Near the tip of a small aircraft's wing, a rib holds the skins to shape and carries the aileron's outer hinge. Datum: x aft from the wing root's leading edge, z up from the flat underside; the rib's outboard face lies 824 mm from the centreline.

- Section outside: chord 119.5 from x 42.8, 15.1 thick, flat below aft of 30% chord. Skins are 0.4 mm.
- A leading-edge strip fills the nose back to x 47.2.
- Spar at x 71.5: 3 mm web from z 1.5 to 12.7, with 6 × 1 mm strips below and above.
- Stringers, 2 mm thick, run through at x 92 and 114; another ends in the rib at x 57.
- Where the rib crosses them, web and stringers are notched from above: the web down to z 7.0, the stringers to 4 mm of height.
- Hinge pin: 2 mm at x 131.2, z 4.4, turning; about 3 N.
- Air load: 6 N at 4 g.
- Six a year.

Six newtons is little, so the crossings decide this rib rather than strength. It is 3 mm plywood, laser-cut to the section less 0.5 mm for skin and glue.

Web and stringers stand in its way, so the rib drops over them from above. Its web slot, 3.2 mm wide, reaches half the web's depth, to z 7.2. The stringer slots are 2.4 mm wide and only about 4 mm high. Wider recesses clear the spar strips above and below.

The rib starts about 0.6 mm behind the leading-edge strip and ends at 92% of the chord, where the section gets too thin to be useful. A 2.3 mm hole lets the hinge pin turn freely. With at most 14 mm of height and four slots already cut, I add no lightening holes.

The part in CadQuery (millimetres):

```python
"""Outer rib, drawn flat: x aft, y up from the wing's flat underside, thickness along z."""

import math
import cadquery as cq

SIDES = (1, -1)
PLY = 3
BOND = 0.1  # glue line
RUN = 0.2  # play of a pin in a printed or laser-cut hole
HALF_SPAN = 900
KINK = 375  # where the centre wing ends
ROOT_CHORD = 205
TIP_CHORD = 105
WING_THICK = 0.123  # of the chord; flat-bottomed, much like Clark Y
CHORD_SLOPE = 0.034  # of the chord line against the flat underside
FLAT_FROM = 0.3  # of the chord
WING_SKIN = 0.4
RIB_FIT = WING_SKIN + BOND  # what is glued inside keeps so far from the outside
WING_FLOOR = RIB_FIT  # top of the glue on the flat lower skin
WING_EDGE = 0.65  # half the trailing edge's thickness
RIB_END = 0.92  # of the chord
OUTER_RIB, TIP_RIB = 824, HALF_SPAN
SPAR_X = 71.5
CAP_W, CAP_T = 6, 1  # pultruded carbon strip
CAP_TOP_ROOT, CAP_TOP_TIP = 24.75, 11.8
NOSE_STRIP, NOSE_WALL = 0.035, 1  # share of the chord, and wall; both skins lap on it
STRINGER_T, STRINGER_FOOT, STRINGER_SLOT = 2, 4, 2.4  # sheet; height and width of the slot in a rib
PANEL_STRINGERS = {"B": ((51, KINK), (57, OUTER_RIB)), "C": ((92, KINK), (92, TIP_RIB - PLY)), "D": ((114, KINK), (114, TIP_RIB - PLY))}
AILERON_HINGE = 0.74  # of the chord


def patch(x, y):
    """A block as thick as the rib, between pairs of limits."""
    return (
        cq.Workplane("XY")
        .center(sum(x) / 2, sum(y) / 2)
        .rect(abs(x[1] - x[0]), abs(y[1] - y[0]))
        .extrude(PLY)
    )


def about(middle, size):
    return middle - size / 2, middle + size / 2


def between(a, b, t):
    return a + (b - a) * t


def panel(y, s, inset=0):
    """A point (x, height) on the wing's section at y; s runs from -1 (trailing edge, below) over 0 (nose) to 1 (trailing edge, above)."""
    chord = between(ROOT_CHORD, TIP_CHORD, (y - KINK) / (HALF_SPAN - KINK))
    nose = (ROOT_CHORD - chord) / 2

    def outside(s):
        u, x = abs(s), s * s
        half = 5 * WING_THICK * chord * (0.2969 * u - 0.126 * x - 0.3516 * x**2 + 0.2843 * x**3 - 0.1036 * x**4) + WING_EDGE * x  # NACA thickness
        under = (WING_EDGE + CHORD_SLOPE * chord) * max(1 - u / math.sqrt(FLAT_FROM), 0) ** 2.5
        return cq.Vector(nose + chord * x, under + 2 * half * (s > 0))

    way = (outside(s + 1e-4) - outside(s - 1e-4)).normalized()
    return outside(s) + cq.Vector(way.y, -way.x) * inset


def s_at(station, x):
    nose, end = panel(station, 0).x, panel(station, 1).x
    return math.sqrt((x - nose) / (end - nose))


def contour(station, s0, s1, inset=0, steps=20):
    return [panel(station, between(s0, s1, k / steps), inset) for k in range(steps + 1)]


def hinge_point(station, x):
    """The middle of the section at x."""
    s = s_at(station, x)
    return (panel(station, s) + panel(station, -s)) * 0.5


def aileron_hinge_x(y):
    return between(panel(y, 0).x, panel(y, 1).x, AILERON_HINGE)


WEB_Z = WING_FLOOR + CAP_T


def web_top(y):
    return between(CAP_TOP_ROOT, CAP_TOP_TIP, max(abs(y) - KINK, 0) / (HALF_SPAN - KINK)) - CAP_T


def stringer_x(ends, y):
    (x0, y0), (x1, y1) = ends
    return between(x0, x1, (y - y0) / (y1 - y0))


def room_at(x, y):
    """Floor and ceiling inside the wing, over a stringer's thickness."""
    heights = []
    for side in (-1, 1):
        for face in about(x, STRINGER_T):
            s = side * s_at(y, face)
            shift = panel(y, s).x - panel(y, s, WING_FLOOR).x
            heights.append(panel(y, side * s_at(y, face + shift), WING_FLOOR).y)
    return max(heights[:2]), min(heights[2:])


def crossing(ends, y):
    """The height at which a stringer and the rib at y halve into each other."""
    floor, ceiling = room_at(stringer_x(ends, y), y)
    return floor + min(STRINGER_FOOT, (ceiling - floor) / 2)


y = OUTER_RIB
end = math.sqrt(RIB_END)
lower = contour(y, -end, 0, RIB_FIT)
upper = contour(y, 0, end, RIB_FIT)

rib = (
    cq.Workplane("XY")
    .spline(lower, parameters=list(range(len(lower))))
    .spline(upper, parameters=list(range(len(upper))))
    .close()
    .extrude(PLY)
)

nose_end = max(panel(y, side * math.sqrt(NOSE_STRIP), RIB_FIT + NOSE_WALL).x for side in SIDES) + BOND
rib = rib.cut(patch((-5, nose_end), (-5, 30)))

for ends in PANEL_STRINGERS.values():
    rib = rib.cut(patch(about(stringer_x(ends, y - PLY / 2), STRINGER_SLOT), (-5, crossing(ends, y) + BOND)))

rib = (
    rib.cut(patch(about(SPAR_X, PLY + 0.2), (-5, (WEB_Z + web_top(y)) / 2 + BOND)))
    .cut(patch(about(SPAR_X, CAP_W + 0.4), (-5, WEB_Z + BOND)))
    .cut(patch(about(SPAR_X, CAP_W + 0.4), (web_top(y) - BOND, 30)))
)

pin = hinge_point(y - PLY / 2, aileron_hinge_x(y - PLY / 2))
result = rib.cut(cq.Workplane("XY").center(pin.x, pin.y).circle((2 + RUN + 0.1) / 2).extrude(PLY))
```
